Under a robot's turning deck, a lug pushes a loose stop piece ahead of it until that meets a buffer.

- Datum: the turning axis and the deck's underside. The deck is cast aluminium that yields at 165 MPa, and can be drilled 29 mm deep.
- The stop piece has flat sides, parallel to its own radius and 16 mm from it. They run from 134 to 164 mm out and from 6 to 71 mm below the deck. The lug must lie flat on either side when its own radius is 18° from the piece's.
- Fixed parts of the base reach out to 145 mm radius, and the base's top is 72 mm below the deck. Cables rise 178 mm out, on the lug's radius.
- Worst push: 42 kN sideways, centred 33 mm below the deck, from either side.
- 1,500 a year.

Between base and cables there are 33 mm, and 25 mm flat bar fits with its inner face 146 mm out. Both ends are sawn on the slant, 18° off the lug's radius, so they lie flat on the stop piece. No other outline has to be cut. The lug is 60 mm high and overlaps the piece by 54 mm.

A 16 mm dowel takes the side push. It sits 16 mm deep in the deck, and 42,000 / (16 × 16) = 164 MPa is right at the aluminium's yield, before the screws' friction helps. A 12 mm dowel would pass it by a third.

Two M10 screws, 20 mm to each side, resist tipping. The push 33 mm down puts about 24 kN on the farther one. Their heads sink 20 mm into the lower edge, which leaves 40 mm of grip. S355 is ample, and all the drilling is done from the two long edges.

The part in FreeCAD (millimetres):

```python
"""Stop lug. It hangs under the deck, outside the buffers, and pushes the trailing stop along. The dowel takes the blow.
z runs down from the deck's underside; x runs outward, from 158.5 off the turning axis."""

import math
import FreeCAD as App
import Part
from FreeCAD import Vector


def mirrored(half):
    return half + [(u, -v) for u, v in half[::-1]]


def flank(u, skew, ahead):
    """Half the width of a dog, u from its axis, that lies flat on a face which it meets at that skew."""
    return u * math.tan(math.radians(skew)) - ahead / math.cos(math.radians(skew))


LUG_X, LUG_THICK, LUG_HEIGHT, LUG_SKEW, LUG_GRIP, LUG_SCREWS, LUG_DOWEL = 158.5, 25, 60, 18, 40, (-20, 20), (16, 32)
TRAIL_HALF = 16

corners = [Vector(u, v, 0) for u, v in mirrored([(u, flank(LUG_X + u, LUG_SKEW, TRAIL_HALF)) for u in (LUG_THICK / 2, -LUG_THICK / 2)])]
lug = Part.Face(Part.makePolygon(corners + corners[:1])).extrude(Vector(0, 0, LUG_HEIGHT))

screw_holes = [Part.makeCylinder(11 / 2, LUG_GRIP, Vector(0, v, 0)) for v in LUG_SCREWS]
dowel_hole = Part.makeCylinder((LUG_DOWEL[0] + 0.05) / 2, LUG_DOWEL[1] / 2 + 1)
screw_seats = [Part.makeCylinder(17.5 / 2, LUG_HEIGHT - LUG_GRIP, Vector(0, v, LUG_GRIP)) for v in LUG_SCREWS]

for hole in screw_holes + [dowel_hole] + screw_seats:
    lug = lug.cut(hole)

result = lug.removeSplitter()
Part.show(result)
```
